Background: a climbing robot hangs from bamboo bundles 22 to 60 mm across by curved fingers, two on each of a claw's two jaws. One design serves every place.

Requirements, with the jaw's pivot as datum, y toward the bamboo and z along the finger:
- It stands on the jaw's beam at z = 24.5. The beam has a socket 8.2 mm square and 3.3 mm deep at y = 0, and M3 screws come up 8 mm to either side at y = 1.5, reaching 5.5 mm above the beam.
- The opposite pivot is at y = 42. The jaws swing from 10° in to 65° out.
- Fingers of opposite jaws pass each other with centres as near as 20 mm.
- It is wound with rubber tape, which adds up to 0.6 mm on each side.
- Worst load: 60 N outward from the bundle, near y = 8, z = 67.
- 16 a year, used indoors.

The finger has to hook under a thick bundle and still close on a thin one, so it is a crescent between two arcs: 46.5 mm radius on the face and 52 mm on the back. It tapers from about 9 mm at the root to 3 mm at the tip, which reaches y = 58, past the opposite pivot.

The 20 mm spacing sets the width. At 18 mm, or 19.2 mm with tape, neighbours pass with 0.8 mm between them.

The load bends the root with about 60 N × 35 mm = 2.1 N m. Two grooves, 3 mm deep, leave three ribs on the back there, and the stress is about 13 MPa. The grooves end at z = 44.

A 24 mm foot holds two M3 heat-set inserts, and an 8 mm square tenon takes the side load off the screws. I print it solid in PETG, lying on its side, so that the layers follow the curve and bending doesn't pull them apart.

The model, in CadQuery:

```python
"""Finger."""

import cadquery as cq

LEAD_IN = 0.5
BEAM_Z = (14.5, 24.5)
FINGER_WIDTH = 18
FOOT_LENGTH, FOOT_Y, FOOT_THICK, FOOT_SCREWS = 24, (-7, 5.5), 7, [(-8, 1.5), (8, 1.5)]
TENON = 8
TENON_DEPTH = 3
FINGER_BACK, FINGER_FACE = ((46, 43), 52), ((49, 45), 46.5)  # centre and radius of each arc
FINGER_TIP_Y, GROOVE_X, GROOVE_WIDTH, GROOVE_DEPTH = 58, 4, 4.5, 3
GROOVE_END = 44  # under the tape, before the finger grows thin


def disc(centre, radius):
    return cq.Workplane("YZ").moveTo(*centre).circle(radius).extrude(FINGER_WIDTH / 2, both=True)


def crescent(start_z, end_y):
    """A finger's side: what lies between the arcs of its back and its face."""
    window = (
        cq.Workplane("XY", origin=(0, end_y, start_z))
        .rect(2 * FINGER_WIDTH, 4 * FINGER_TIP_Y)
        .extrude(2 * FINGER_TIP_Y)
        .translate((0, -2 * FINGER_TIP_Y, 0))
    )
    return disc(*FINGER_BACK).cut(disc(*FINGER_FACE)).intersect(window)


root = BEAM_Z[1] + FOOT_THICK
finger = crescent(root, FINGER_TIP_Y).faces(">Y").edges("|X").fillet(1)

# two grooves leave three ribs on the back
grooves = (
    cq.Workplane("XY", origin=(0, -FINGER_TIP_Y, root))
    .pushPoints([(-GROOVE_X, 0), (GROOVE_X, 0)])
    .box(
        GROOVE_WIDTH,
        FINGER_TIP_Y + FINGER_BACK[0][0],
        GROOVE_END - root,
        centered=(True, False, False),
    )
    .cut(disc(FINGER_BACK[0], FINGER_BACK[1] - GROOVE_DEPTH))
)
finger = finger.cut(grooves)

foot = (
    cq.Workplane("XY", origin=(0, sum(FOOT_Y) / 2, BEAM_Z[1]))
    .box(FOOT_LENGTH, FOOT_Y[1] - FOOT_Y[0], FOOT_THICK, centered=(True, True, False))
    .edges("|Z")
    .fillet(2)
)
tenon = (
    cq.Workplane("XY", origin=(0, 0, BEAM_Z[1] - TENON_DEPTH))
    .box(TENON, TENON, TENON_DEPTH, centered=(True, True, False))
    .faces("<Z")
    .edges()
    .chamfer(LEAD_IN)
)
insert_holes = (
    cq.Workplane("XY", origin=(0, 0, BEAM_Z[1]))
    .pushPoints(FOOT_SCREWS)
    .circle((3 + 1) / 2)
    .extrude(6)
)

result = finger.union(foot).union(tenon).cut(insert_holes)
```
